A mower's nose rocks 8° each way on this piece, which also leads the nose's cables into the body. Datum: the nose's seat, z toward the body.

- Nose: bore that narrows from 17.5 mm at its mouth to 17.1 mm at its inner end, with a recess for a 16.7 x 1.5 O-ring at its mouth; four 2.9 mm screws on radius 19.5, on the diagonals; holes for two 5 mm pins on radius 19, above and below.
- Body: two ball bearings, 17 x 26 x 5, at z 7 to 12 and 29 to 34. Stops for the pins begin at z 7.
- Plugs of 10 x 5 mm must pass through.
- The nose goes on from the front; it is secured and released from inside the body, through a 28 mm opening.
- A kerb gives 20.5 N m of bending and 150 N of thrust; a foot on the mower's side gives 13 N m of twist.
- Wet, never greased; 8,000 a year.

The plugs measure √(10² + 5²) = 11.2 mm across their corners, so the bore is 13 mm. With the bearings' 17 mm outside, that leaves a 2 mm wall. Its section modulus is 317 mm³, so a kerb's 20.5 N m gives 65 MPa. Stainless 303 carries that, resists the wet and turns well.

A flange 46 mm wide and 3 mm thick takes the nose's screws. A 6 mm pilot leads the nose on, with 0.4 to 0.5 mm of play in its drafted bore, and carries its O-ring. Two 5 mm holes hold the pins that locate the nose and end its roll; at 13 N m each pin takes 13 / 0.038 = 342 N.

A 19.4 mm shoulder meets the front bearing's inner ring at z 7. Behind the rear bearing, at z 34, a groove takes a standard 17 mm circlip, which pliers reach through the body's opening. The journal runs 4 mm past the start of the groove.

Journal, shoulder and groove are cut in one chucking, so both bearings run on one line.

The model, in CadQuery:

```python
"""Pivot."""

import cadquery as cq

SMALL_CLEAR = 3.2
CHAMFER = 0.5
NOSE_SEAT_Y = -297
NECK_BOLT_R = 19.5
PIVOT_FLANGE = 3
NECK_FRONT, NECK_REAR = -290, -263
PIVOT_D = 17
PIVOT_BORE = 13
PIVOT_SLOT = 1.1
PIVOT_PIN_D = 5
PIVOT_PINS = [(0, 19), (0, -19)]


def rod(d, z0, z1):
    return cq.Workplane("XY", origin=(0, 0, z0)).circle(d / 2).extrude(z1 - z0)


def ring(bore, outside, thick):
    return cq.Workplane("XY").circle(outside / 2).circle(bore / 2).extrude(thick)


PIVOT_FLANGE_D = 46
PIVOT_SHOULDER_D = 19.4
PIVOT_PILOT = 6
PIVOT_SHOULDER, PIVOT_GROOVE = NECK_FRONT - NOSE_SEAT_Y, NECK_REAR - NOSE_SEAT_Y  # along the pivot, from the nose's seat
PIVOT_END = PIVOT_GROOVE + 4
EXTERNAL_CIRCLIP_GROOVE = 16.2  # groove diameter

pivot = (
    rod(PIVOT_D, -PIVOT_PILOT, PIVOT_END)
    .union(rod(PIVOT_SHOULDER_D, 0, PIVOT_SHOULDER))
    .union(rod(PIVOT_FLANGE_D, 0, PIVOT_FLANGE))
    .cut(rod(PIVOT_BORE, -PIVOT_PILOT, PIVOT_END))
    .faces("<Z or >Z")
    .edges()
    .chamfer(CHAMFER)
)
pivot = pivot.cut(
    ring(EXTERNAL_CIRCLIP_GROOVE, PIVOT_D + 1, PIVOT_SLOT).translate((0, 0, PIVOT_GROOVE))
)  # groove for a DIN 471 circlip, 17

# Four points on a bolt circle, on its diagonals.
bolts = cq.Workplane("XY").polarArray(NECK_BOLT_R, 45, 360, 4).circle(SMALL_CLEAR / 2).extrude(PIVOT_FLANGE)
pins = cq.Workplane("XY").pushPoints(PIVOT_PINS).circle(PIVOT_PIN_D / 2).extrude(PIVOT_FLANGE)

result = pivot.cut(bolts).cut(pins)
```
